- Job: a column in the frame of a hand-built toy robot, reused in other builds.
- Datum: middle of the lower end. The next piece begins 100 mm above it; neighbouring columns stand at 12.5 mm centres.
- Lower end, and side positions at 18.75 mm and every 12.5 mm up to 93.75 mm (from either side): each takes a peg with an eight-pointed key 2 mm long on a 6.5 mm circle, a 4.0 mm neck and a 5.0 mm head, 6.1 mm long in all.
- Upper end: enters a seat 6.6 mm over its eight points, with a 5.1 mm bore and barbs 4.4 mm apart, 2.85 mm in.
- Load: a wheel axle at 18.75 mm pushes along the column with 10 N. It is necked to 4.3 mm for the barbs, and its 5.4 mm collar turns in the front key seat.
- Children join and part it by hand, many times, indoors.
- 120,000 a year.

The column must take pegs at eight places and still be cheap at 120,000 a year, so it is one ABS moulding. A solid 12.45 mm section would sink and cool slowly. I core it from behind, leaving 1.1 mm sides, a 2.1 mm front and a cross wall between cells.

Each of the seven side holes is an 8.6 mm tube tied to the sides by ribs. Slits free two sprung arms for a peg from the front and two, turned a quarter, for one from behind. The posts between them stay rigid and guide the head, so the barbs only hold the peg in. They catch it by 0.3 mm a side.

The lower end has a socket with two sprung tongues; the upper end has a solid peg. The parting runs at half height, through the peg's axis, with 0.6° of draft each way on the body. On an even star the key's four slanting points do not draw: their flanks towards the parting are undercut by 0.06 mm, and so are those of the socket's seat. So I make these flanks upright, by taking 0.06 mm off the peg's points and opening the seat's by as much. Both only add play there, so the column still fits the set's other pegs and seats, and the remaining flanks keep the key from turning. At 99.95 mm the body leaves 0.05 mm to the next piece.

The model, in CadQuery:

```python
"""Rod 8. It lies along +x from the middle of its lower end, with its front to +z."""

import math
import cadquery as cq

UNITS = 8
U = 12.5  # grid pitch
PLAY = 0.05  # between neighbours on the grid
H = (U - PLAY) / 2  # half the section of a rod
DRAFT = 0.6
EDGE = 0.25  # broken edges
SKIN, DECK = 1.1, 2.1  # side walls and front wall of a cored piece
STAR_TIP, STAR_ROOT, STAR_DEEP, LAND_CUT = 3.3, 2.8, 2.1, 0.4  # eight-pointed seat: a peg sits in it at steps of 45 degrees
KEY_PLAY, KEY_LONG, KEY_CUT = 0.05, 2.0, 0.06  # the cut comes off a peg's slanting points, so that they draw
PEG_LONG, NECK_D, HEAD_D, HEAD_AT, NOSE_LONG, NOSE_D = 6.1, 4.0, 5.0, 2.95, 0.6, 4.2
RAMP = 50  # degrees from the axis, of the head's back and of the barbs: a straight pull of 6 to 10 N opens a hole, and 11 to 18 N a socket
BORE_D, BARB_D, TUBE_D = 5.1, 4.4, 8.6
ARM_WIDE, ARM_TIP, ARM_THIN, CREST_AT = 1.6, 2.3, 1.15, 2.85  # the sprung arms of a hole thin towards their barbs, so they strain about 1%
SLOT_LONG, SLOT_WIDE = 9.0, 3.1  # the ears of a hole; below them two slits free each arm, and leave four posts that guide the head
RIB_FROM, RIB_THICK = 1.7, 1.1  # ties each post to a side wall
SOCKET_WIDE, SOCKET_LONG, MOUTH, SLIT = 8.4, 10.6, 1.2, 0.8  # end socket, its mouth wall and the line down it
BRIDGE_FOOT, BRIDGE_TOP = 1.0, 4.5  # behind the mouth a bridge closes the seat over the key
HOOD_AT, HOOD_HALF, HOOD_TOP, RAIL_HALF, RAIL_TOP = 4.1, 1.1, 5.2, 2.15, -2.0  # the head lies between a hood and two rails
TONGUE_IN, TONGUE_TOP, TONGUE_HIGH = 2.9, 0.8, 5.2  # the sprung sides of a socket


def flipped(body):
    return body.rotate((0, 0, 0), (1, 0, 0), 180)


def behind(body):
    return flipped(body).rotate((0, 0, 0), (0, 0, 1), 90)


def polar(radius, angle):
    return radius * math.cos(math.radians(angle)), radius * math.sin(math.radians(angle))


def star_points(play=0.0):
    return [polar((STAR_ROOT - LAND_CUT if k % 2 else STAR_TIP) - play, k * 22.5) for k in range(16)]


def star(start, long, play=0.0, cut=0.0):
    """Eight points on a circle, drawn out along x. The slanting points stand upright towards the parting, z = 0, so that they draw."""
    points = star_points(play)
    for k in (14, 10, 6, 2):
        x, y = points[k]
        x, y = x - math.copysign(cut, x), y - math.copysign(cut / 10, y)  # the tip moves in along its far flank
        points[k:k + 1] = [(x, y / 2), (x, y)][::1 if k % 8 == 2 else -1]  # the upright flank's foot lies within the circle
    lands = cq.Workplane("YZ", origin=(start, 0, 0)).circle(STAR_ROOT - play).extrude(long)
    return cq.Workplane("YZ", origin=(start, 0, 0)).polyline(points).close().extrude(long).union(lands)


def drafted(outline, high, angle=DRAFT):
    """An outline on z = 0, counterclockwise, drawn up with its walls leaning in."""
    inset = high * math.tan(math.radians(angle))
    foot = [cq.Vector(x, y, 0) for x, y in outline]
    along = [(b - a).normalized() for a, b in zip(foot, foot[1:] + foot[:1])]
    inward = [cq.Vector(-d.y, d.x, 0) for d in along]
    top = [p + (m + n) * (inset / (1 + m.dot(n))) + cq.Vector(0, 0, high)
           for p, m, n in zip(foot, inward[-1:] + inward[:-1], inward)]
    walls = [[foot[k - 1], foot[k], top[k], top[k - 1]] for k in range(len(foot))]
    faces = [cq.Face.makeFromWires(cq.Wire.makePolygon(points, close=True)) for points in [foot, top, *walls]]
    return cq.Workplane(obj=cq.Solid.makeSolid(cq.Shell.makeShell(faces)))


def bar(outline):
    """An outline made one grid unit high, drafted both ways from the parting, with its front edges broken."""
    return drafted(outline, H).mirror("XY", union=True).faces(">Z").edges().chamfer(EDGE)


def pocket(outline, up_to=H - DECK):
    """What a core takes out of a piece from behind."""
    return drafted(outline, H + up_to).translate((0, 0, -H))


def oblong(x0, x1, half):
    return [(x0, -half), (x1, -half), (x1, half), (x0, half)]


def behind_head(radius):
    return HEAD_AT + (radius - NECK_D / 2) / math.tan(math.radians(RAMP))


def barb(foot, tip=ARM_TIP):
    """Depth and radius of a barb that rises from the radius foot: lead-in, crest and ramp."""
    return [(tip, BORE_D / 2), (CREST_AT, BARB_D / 2), *[(behind_head(r) - 0.02, r) for r in (BARB_D / 2, foot)]]


def peg():
    """Along +x from a grid face: key, neck, head."""
    head = [(KEY_LONG + 0.6, NECK_D / 2), (HEAD_AT, NECK_D / 2), (behind_head(HEAD_D / 2), HEAD_D / 2), (PEG_LONG - NOSE_LONG, HEAD_D / 2), (PEG_LONG, NOSE_D / 2), (PEG_LONG, 0)]
    root = [(KEY_LONG, 0), (KEY_LONG, HEAD_D / 2)]
    return (
        cq.Workplane("XY").polyline(root + head).close().revolve(360, (0, 0, 0), (1, 0, 0))
        .union(star(-0.5, KEY_LONG + 0.5, KEY_PLAY, KEY_CUT))
    )


def tube():
    return cq.Workplane(obj=cq.Solid.makeCone(TUBE_D / 2 - 0.03, TUBE_D / 2 + 0.08, U - DECK, cq.Vector(0, 0, -H + 0.1)))


def ribbed_tube():
    part = tube()
    rib = flipped(drafted(oblong(-RIB_THICK / 2, RIB_THICK / 2, 1.3), U - DECK - 1)).translate((0, 0, H - DECK + 0.1))
    for s in (1, -1):
        for t in (1, -1):
            part = part.union(rib.translate((s * (RIB_FROM + RIB_THICK / 2), t * (TUBE_D / 2 - 0.2), 0)))
    return part


def arm_strip():
    """Two arms are what the slits leave of a tube in this wedge: rooted at the back, free and thin at the front."""
    root, tip = DECK - H, U / 2 - ARM_TIP
    return (
        cq.Workplane("XY", origin=(0, 0, root))
        .rect(2 * (TUBE_D / 2 - 0.1), 2 * (ARM_WIDE / 2 + 0.25))
        .workplane(offset=0.5)
        .rect(2 * (TUBE_D / 2 - 0.11), ARM_WIDE)
        .workplane(offset=tip - root - 0.5)
        .rect(2 * (BORE_D / 2 + ARM_THIN), 2 * (ARM_WIDE / 2 - 0.08))
        .loft(ruled=True)
    )


def barbs():
    points = [(r, U / 2 - deep) for deep, r in [(ARM_TIP, BORE_D / 2 + 0.2), *barb(BORE_D / 2 + 0.2)]]
    return (
        cq.Workplane("XZ").polyline(points).close().extrude(ARM_WIDE, both=True)
        .mirror("YZ", union=True)
        .intersect(arm_strip())
    )


def slits():
    room = drafted(oblong(-SLOT_LONG / 2, SLOT_LONG / 2, SLOT_WIDE / 2), U, -DRAFT).translate((0, 0, DECK - H))
    return room.cut(arm_strip())


def barb_way():
    """The way by which the front half of the mould reaches the rear barbs."""
    return drafted(oblong(-ARM_WIDE / 2 - 0.1, ARM_WIDE / 2 + 0.1, BORE_D / 2 + 0.05), U, -DRAFT).translate((0, 0, CREST_AT - U / 2))


def seat():
    """The room for a key at the back of a hole. Its lands have no draft."""
    lands = cq.Workplane("XY").circle(STAR_ROOT).extrude(STAR_DEEP + 0.5)
    return drafted(star_points(-0.02), STAR_DEEP + 0.5).union(lands).translate((0, 0, -H - 0.5))


def hole():
    """The room of a keyed hole along z. Two arms catch a peg from the front, and two across them a peg from behind."""
    lean = H * math.tan(math.radians(DRAFT))
    bore = cq.Solid.makeCone(BORE_D / 2 + lean, BORE_D / 2 - lean, 2 * H, cq.Vector(0, 0, -H))
    return (
        cq.Workplane(obj=bore)
        .union(barb_way())
        .union(seat()).union(flipped(seat()))
        .union(slits()).union(behind(slits()))
        .cut(barbs()).cut(behind(barbs()))
    )


def socket_front():
    """What opens a socket to the front: its keyed mouth, and its window down to bridge, hood, tongues and rails."""
    wide, floor = SOCKET_WIDE / 2, -BORE_D / 2
    room = drafted(oblong(ARM_TIP, SOCKET_LONG, wide), U, -DRAFT).translate((0, 0, floor))
    room = room.cut(drafted(oblong(HOOD_AT, U, HOOD_HALF), HOOD_TOP - floor).translate((0, 0, floor)))
    for s in (1, -1):
        room = room.cut(cq.Workplane("XY").box(3 * U, U, U).translate((0, s * (RAIL_HALF + U / 2), TONGUE_TOP - U / 2)))
    return (
        room
        .union(drafted(oblong(MOUTH, ARM_TIP + 1, wide - 0.2), U / 2, -DRAFT).translate((0, 0, BRIDGE_TOP)))
        .union(star(-0.5, MOUTH + 0.5))
        .union(drafted(oblong(-0.5, MOUTH, STAR_TIP), H + 1, -DRAFT))
    )


def socket_rails():
    """Two rails that stand out from the far wall and cradle the head. The hood is moulded through the slit between them."""
    rails = flipped(drafted(oblong(HOOD_AT, SOCKET_LONG + 0.3, RAIL_HALF), H + RAIL_TOP - 0.3)).translate((0, 0, RAIL_TOP))
    bore = cq.Workplane("YZ").circle(BORE_D / 2).extrude(U, both=True)
    hood = drafted(oblong(HOOD_AT + 0.1, SOCKET_LONG + 0.3, HOOD_HALF), HOOD_TOP + BORE_D / 2 + 0.3).translate((0, 0, -BORE_D / 2 - 0.3))
    head_room = (
        cq.Workplane("YZ").circle(BORE_D / 2).extrude(SOCKET_LONG)
        .union(cq.Workplane("XY", origin=(0, 0, -U)).box(SOCKET_LONG, 2 * HOOD_HALF, U, centered=(False, True, False)))
        .intersect(pocket(oblong(0, PEG_LONG + 0.2, H)))
    )
    slit = flipped(drafted(oblong(0, SOCKET_LONG, HOOD_HALF), H, -DRAFT)).translate((0, 0, -BORE_D / 2 - SKIN))
    return rails.cut(bore).union(hood).cut(head_room).cut(slit)


def socket():
    """The room of an end socket. Two tongues stand out from its far wall, and their barbs catch the head."""
    far, outer, tip = SOCKET_LONG + 0.3, SOCKET_WIDE / 2 + 0.02, ARM_TIP + 0.2
    bridge = cq.Workplane("XY", origin=(0, 0, BRIDGE_FOOT)).box(ARM_TIP, U, H, centered=(False, True, False))
    room = (
        pocket(oblong(MOUTH - 0.1, SOCKET_LONG, H - SKIN))
        .cut(bridge)
        .union(star(0, ARM_TIP))
        .union(socket_front())
    )
    tongue = [*barb(TONGUE_IN, tip), (far, TONGUE_IN), (far, outer), (tip, outer)]
    for s in (1, -1):
        room = room.cut(flipped(drafted([(x, s * y) for x, y in tongue[::s]], TONGUE_HIGH)).translate((0, 0, TONGUE_TOP)))
    line = cq.Workplane("XY", origin=(0, 0, -2 - H)).box(0.5, SLIT, H, centered=(True, True, False))
    return room.cut(socket_rails()).union(line)


def rod(units):
    """A bar, cored from behind, with its holes, end socket and peg."""
    cells = range(1, units)
    inner = H - SKIN
    part = bar(oblong(PLAY / 2, units * U - PLAY / 2, H))
    for k in cells:
        part = part.cut(pocket(oblong((k + 0.5) * U - inner - (0.8 if k == 1 else 0), (k + 0.5) * U + inner + (0.9 if k < units - 1 else 0), inner)))
    post, room = ribbed_tube(), hole()
    for k in cells:
        part = part.union(post.translate(((k + 0.5) * U, 0, 0)))
    for k in cells:
        part = part.cut(room.translate(((k + 0.5) * U, 0, 0)))
    return part.cut(socket()).union(peg().translate((units * U, 0, 0)))


result = rod(UNITS)
```
